Please design the wall that closes the front of a drone's fuselage and carries both the removable nose and the camera bracket.

Use the mid-plane and the ground as datums. The fuselage opening is a full oval 124 mm wide, from 159 to 275 mm high. The nose takes four M3 screws at 49 mm either side, at heights 187 and 247 mm. The bracket takes two M3 bolts 16 mm either side at 238 mm, and bears on the front face down to 219 mm. Its payload is 1.5 kg, centred 43 mm ahead of that face, and must hold at 4 g.

A battery tray 3 mm thick, with its underside at 166 mm, ends in a tongue 40 mm wide that has to engage the wall. Shoulders on both sides of the tongue stop against the wall's rear face, and the inside corners between tongue and shoulders have a 2.1 mm radius. Camera leads, sensor leads and cooling air pass through on both sides. The volume is 200 a year.

At 4 g the payload weighs 59 N. Acting 43 mm out, it makes 2.5 N m, and the bolts resist that 19 mm above the lowest point where the bracket bears. That is about 67 N of pull per bolt, which 3 mm plywood takes with a washer under each head.

Everything here is a flat outline with holes, so I laser-cut it from plywood, which is light and bonds well to the shell around its edge. The outline follows the shell's inside less a 0.15 mm bond line.

All six screw holes are 3.4 mm. A slot 44.6 x 3.3 mm slips over the tray's tongue, so the tray sets the wall's height while the adhesive cures. Four 14 mm holes, two near the flanks and two higher up, pass leads and air.

The model, in FreeCAD:

```python
"""Nose bulkhead.

The hull and the lists of points have x to the right of the mid-plane, y forward and z up from the ground.
The finished wall lies flat: x to the right, y up from the ground, z aft from the middle of its thickness.
"""

import math
import FreeCAD as App
import Part
from FreeCAD import Vector

GLUE = 0.15  # bond line
PLY = 3  # plywood thickness
M3_CLEAR = 3.4
HULL = [(-866, 13, 191, 215), (-820, 19, 185, 223), (-750, 26, 180, 232), (-675, 33, 175, 240), (-620, 38, 172, 247), (-535, 46, 169, 260),
        (-425, 55, 167, 277), (-335, 64, 163, 290), (-250, 73, 157, 301), (-170, 80, 150, 310), (-90, 83, 145, 316), (0, 83, 144, 316),
        (50, 82, 144, 314), (150, 78, 146, 301), (225, 71, 151, 287), (265, 64, 157, 277), (300, 55, 165, 266), (330, 42, 176, 253),
        (350, 27, 190, 239), (361, 14, 202, 228), (365, 5, 210, 220)]
HULL_FULLNESS = 2.4
SHELL = 1.8
TAIL_JOINT = -548
NOSE_JOINT = 265
NOSE_SCREWS = [(side * 49, z) for z in (187, 247) for side in (1, -1)]  # x, z
TRAY_Z = 166
TRAY = 3
TRAY_TONGUE = 40
BRACKET_BOLTS = ((16, 238), (-16, 238))
BULKHEAD_FACE = NOSE_JOINT
PITOT_Z = 215
SENSOR_Z = 258
SIDES = (1, -1)


def polar(radius, angle):
    return radius * math.cos(math.radians(angle)), radius * math.sin(math.radians(angle))


def row_at(rows, y):
    """The row at y, on curves that pass through the given rows and never overshoot them."""
    rates = [[(v - u) / (b[0] - a[0]) for u, v in zip(a, b)] for a, b in zip(rows, rows[1:])]
    slopes = [rates[0], *([2 * p * q / (p + q) if p * q > 0 else 0 for p, q in zip(a, b)] for a, b in zip(rates, rates[1:])), rates[-1]]
    k = min(max(sum(r[0] <= y for r in rows) - 1, 0), len(rows) - 2)
    h = rows[k + 1][0] - rows[k][0]
    t = (y - rows[k][0]) / h
    return tuple((1 + 2 * t) * (1 - t) ** 2 * a + t * (1 - t) ** 2 * h * p + t * t * (3 - 2 * t) * b + t * t * (t - 1) * h * q
                 for a, b, p, q in zip(rows[k], rows[k + 1], slopes[k], slopes[k + 1]))


def oval(rows, y, wall, fullness):
    """The section at y, one wall inside the skin. Fullness 2 is an ellipse."""
    here, ahead = row_at(rows, y), row_at(rows, y + 0.01)
    inset = [wall * math.hypot(1, (b - a) / 0.01) for a, b in zip(here, ahead)]
    half, bottom, top = here[1] - inset[1], here[2] + inset[2], here[3] - inset[3]
    points = []
    for k in range(20):
        u, v = polar(1, 18 * k - 81)
        reach = (abs(u) ** fullness + abs(v) ** fullness) ** (-1 / fullness)
        points.append(Vector(half * u * reach, y, (top + bottom) / 2 + (top - bottom) / 2 * v * reach))
    curve = Part.BSplineCurve()
    curve.interpolate(Points=points, PeriodicFlag=True, Parameters=[float(k) for k in range(21)])
    return Part.Wire([curve.toShape()])


def body(rows, start, end, wall, fullness, count):
    """A loft from start to end."""
    sections = [oval(rows, start + (end - start) * k / (count - 1), wall, fullness) for k in range(count)]
    return Part.makeLoft(sections, True, False, False, 8)


def hull(start, end, wall=0.0):
    return body(HULL, start, end, wall, HULL_FULLNESS, 2 + round((end - start) / 32))


def inside(wall):
    """The room inside the half shells, one wall under their outer face."""
    return hull(TAIL_JOINT - 1, NOSE_JOINT + 1, wall)


def cross_section(place, wall):
    """The room inside the half shells, cut by a plane and seen in that plane."""
    room = inside(wall).transformed(place.inverse().toMatrix())
    return Part.makePlane(800, 800, Vector(-400, -400, 0)).common(room).Faces[0]


def bulkhead_face(y, wall):
    """The inside of the shell at the narrower face of a bulkhead at y."""
    place = App.Placement(Vector(0, y + math.copysign(PLY / 2, y), 0), App.Rotation(Vector(1, 0, 0), 90))
    return cross_section(place, wall)


def disc(radius, x, y):
    return Part.Face(Part.Wire([Part.makeCircle(radius, Vector(x, y, 0))]))


openings = [disc(M3_CLEAR / 2, x, z) for x, z in (*NOSE_SCREWS, *BRACKET_BOLTS)]
openings += [disc(7, side * x, z) for side in SIDES for x, z in ((47, PITOT_Z), (24, SENSOR_Z - 2))]  # leads and cooling air
# it sits on the tray's tongue, against its shoulders
openings.append(Part.makePlane(TRAY_TONGUE + 4.6, TRAY + 0.3, Vector(-(TRAY_TONGUE + 4.6) / 2, TRAY_Z, 0)))

profile = bulkhead_face(BULKHEAD_FACE - PLY / 2, SHELL + GLUE).cut(openings).Faces[0]
bulkhead = profile.extrude(Vector(0, 0, PLY / 2)).fuse(profile.extrude(Vector(0, 0, -PLY / 2)))

result = bulkhead
Part.show(result)
```
